A robot's hose reel turns on a 50 mm shaft between two arms, and this part carries the near bearing on the outside of its arm, a 6 mm steel web. The bearing has a 143 mm square flange that stands level, with four M14 bolts on a 111 mm square whose heads sit behind the part in 36 mm holes of the web. Above the shaft the web turns outward into a flange that climbs at 6.7° to the rear, and the web is flat only up to 86 mm from the shaft's axis, measured square to that edge; the bearing takes up to 2.5 kN across the shaft from the full reel and the hose's pull, out in spray and mud, and 20 are needed a year.

The web's 36 mm holes are too large for an M14 head to bear on, so a plate has to bridge them. It is a laser-cut rectangle of 6 mm stainless steel, 220 × 160 mm, left bare, since paint under a bearing's foot soon chips.

It lies parallel to the arm's sloping edge. Its upper side is then 80 mm from the axis and 6 mm short of the bend. Set level, one upper corner would reach 91 mm and ride up on the bend.

Six M8 bolts hold it, three at each end, in rows 96 mm to either side of the axis. That puts them outside the bearing's flange, where a spanner fits, and the 2.5 kN comes to about 0.4 kN a bolt. The shaft's hole is 70 mm, 10 mm clear all round.

CAD program (CadQuery, mm):

```python
"""Bearing plate.

x runs to the rear and z up; the shaft's axis lies at x = 1850, z = 770. The face on y = 0 lies against the web, and the bearing sits on the -y face.
"""

import math
import cadquery as cq

SIDES = NEAR, FAR = -1, 1
CLEAR = {4: 4.5, 5: 5.5, 6: 6.6, 8: 9, 10: 11, 12: 13.5, 14: 15.5, 16: 17.5, 20: 22}  # ISO 273 clearance holes
TAIL_X = 1345
TAIL_T = 6
UNITS = {  # flange bearings: bore, length, width, bolt spacing, bolt, flange, housing and overall height
    "UCFL206": (30, 148, 80, 117, 14, 14, 31, 40), "UCFL208": (40, 175, 100, 144, 14, 15, 36, 51),
    "UCF210": (50, 143, 143, 111, 14, 18, 40, 55), "UCF212": (60, 175, 175, 143, 16, 20, 48, 69)}
REEL = (1850, 770)
ARM_X = TAIL_X + TAIL_T
ARM = [(ARM_X, 325), (1400, 325), (2440, 812), (2440, 940), (ARM_X, 812)]
STUB_D = 50
BEARING_PLATE, PLATE_BOLTS = (220, 160, 6), [(s * 96, b) for s in SIDES for b in (-52, 0, 52)]  # the near bearing's plate, square to the arm's top edge

ARM_SLOPE = math.atan2(ARM[3][1] - ARM[4][1], ARM[3][0] - ARM[4][0])

length, width, t = BEARING_PLATE
spacing = UNITS["UCF210"][3]
centre = (REEL[0], 0, REEL[1])
level = cq.Plane(origin=centre, xDir=(1, 0, 0), normal=(0, -1, 0))
sloped = cq.Plane(origin=centre, xDir=(math.cos(ARM_SLOPE), 0, math.sin(ARM_SLOPE)), normal=(0, -1, 0))

shaft_hole = cq.Workplane(level).circle((STUB_D + 20) / 2).extrude(t)
unit_holes = cq.Workplane(level).rarray(spacing, spacing, 2, 2).circle(CLEAR[14] / 2).extrude(t)
plate_holes = cq.Workplane(sloped).pushPoints(PLATE_BOLTS).circle(CLEAR[8] / 2).extrude(t)

plate = (
    cq.Workplane(sloped)
    .rect(length, width)
    .extrude(t)
    .edges("|Y")
    .fillet(12)
    .cut(shaft_hole)
    .cut(unit_holes)
    .cut(plate_holes)
)

result = plate
```
